Behind every motor of a six-motor robot a plastic cap covers the encoder, and its joint with the motor's flat rear face has to keep out dust and splashed water. Measured from the motor's axis, the cap's flange is 92 mm square with 9 mm corners, its inner wall stands 41.5 mm out at the sides and 43.5 mm out at its cut corners, and outside these four M4 screws sit at (±37.5, ±37.5) mm; inside are a round circuit board of 72 mm diameter and its posts, and on one side a rubber collar 22.4 mm wide, from 39.5 to 45 mm out, presses on the joint in place of the cap's wall. The yearly need is 24,000.

With four small screws and a plastic flange, the seal has to close under light pressure. Soft nitrile sheet of 1 mm does that when it is squeezed to about 0.8 mm.

The outline repeats the flange, 92 mm square with 9 mm corners. The window is 80 mm square, which leaves a band of 6 mm along the sides. The band reaches 1.5 mm inside the cap's wall there, so the wall stays on rubber even if the gasket is laid slightly off. At the cut corners it reaches only 0.2 mm inside, but there the flange presses on a much wider band. It also gives the cable socket's collar rubber to press on.

The window's corners are rounded to 32 mm. That leaves enough material for the 4.5 mm screw holes, with about 7 mm between hole and window. The board and its posts stay clear, at 36 mm from the axis against 40.

A steel-rule die cuts the whole shape at once, with no further work.

The part in CadQuery (millimetres):

```python
"""Cap gasket."""

import math
import cadquery as cq

GASKET = 1
CLEARANCE = {3: 3.4, 4: 4.5, 5: 5.5, 6: 6.6, 8: 9, 10: 11, 12: 13.5, 16: 17.5, 20: 24}


def polar(radius, angle):
    return radius * math.cos(math.radians(angle)), radius * math.sin(math.radians(angle))


def ring(radius, count, start=0):
    return [polar(radius, start + 360 * k / count) for k in range(count)]


CAP_D = 88
CAP_SPOTS = ring(53, 4, 45)


def plate(width, height, radius):
    return cq.Workplane("XY").rect(width, height).extrude(GASKET).edges("|Z").fillet(radius)


result = (
    plate(CAP_D + 4, CAP_D + 4, 9)
    .cut(plate(80, 80, 32))
    .cut(cq.Workplane("XY").pushPoints(CAP_SPOTS).circle(CLEARANCE[4] / 2).extrude(GASKET))
)
```
